A 3,000 rpm motor drives a shaker through a round polyurethane belt of 3 mm cord, and this part puts the motor's 95 N mm into that belt. The driven pulley has a pitch diameter of 144 mm and must reach 500 rpm with a few per cent in hand. Measured up from the motor's face, the belt's centre runs at 12 mm, and the 5 mm shaft has a flat, 2 mm from its axis, between 8 and 23 mm. Screw heads on a 30 mm circle stand up to 4 mm from the face. The part has to come off again for service. The yearly need is 1,500.

For 500 rpm the pitch diameter must be at least 144 x 500 / 3,000 = 24 mm. I choose 25 mm, which gives 521 rpm and a belt pull of 95 / 12.5 = 7.6 N.

The groove is 3 mm wide and 3 mm deep, so the whole cord lies inside the 28 mm rim and cannot easily climb out. The rim is 8 mm wide and centred on the belt. It starts 8 mm above the motor's face, 4 mm clear of the screw heads.

A 16 mm hub, 7 mm long, stands on the side away from the motor, where a key can reach its M3 set screw. The screw bears on the shaft's flat. From the flat to the hub's surface is 8 - 2 = 6 mm, so an M3 x 6 ends flush and nothing sticks out at 3,000 rpm.

Rim, groove, hub and bore are turned from aluminium bar in one clamping, which keeps them concentric.

CAD program (build123d, mm):

```python
"""Motor pulley. z = 0 is the rim's face on the hub side, 16 mm above the motor's face; +z points away from the motor."""

from build123d import *

BELT_D = 3
SMALL_PITCH = 25
PULLEY_T = 8
HUB_D, HUB_H = 16, 7
MOTOR_SHAFT = 5
BELOW = (Align.CENTER, Align.CENTER, Align.MIN)
CUT = Mode.SUBTRACT


def rod(diameter, low, high, at=((0, 0),), mode=Mode.ADD):
    with Locations([(x, y, low) for x, y in at]):
        Cylinder(diameter / 2, high - low, align=BELOW, mode=mode)


def bore(diameter, low, high, at=((0, 0),)):
    rod(diameter, low, high, at, CUT)


def grooved_rim(pitch):
    """A pulley's disc, whose groove takes the whole belt."""
    rod(pitch + BELT_D, -PULLEY_T, 0)
    with BuildSketch(Plane.XZ) as groove, Locations(((pitch + BELT_D) / 2, -PULLEY_T / 2)):
        SlotCenterToCenter(BELT_D, BELT_D)
    revolve(groove.sketch, Axis.Z, mode=CUT)


with BuildPart() as pulley:
    grooved_rim(SMALL_PITCH)
    rod(HUB_D, 0, HUB_H)
    bore(MOTOR_SHAFT, -PULLEY_T, HUB_H)
    with BuildSketch(Plane.YZ), Locations((0, HUB_H / 2)):
        Circle(1.5)
    extrude(amount=HUB_D, mode=CUT)

result = pulley.part
```
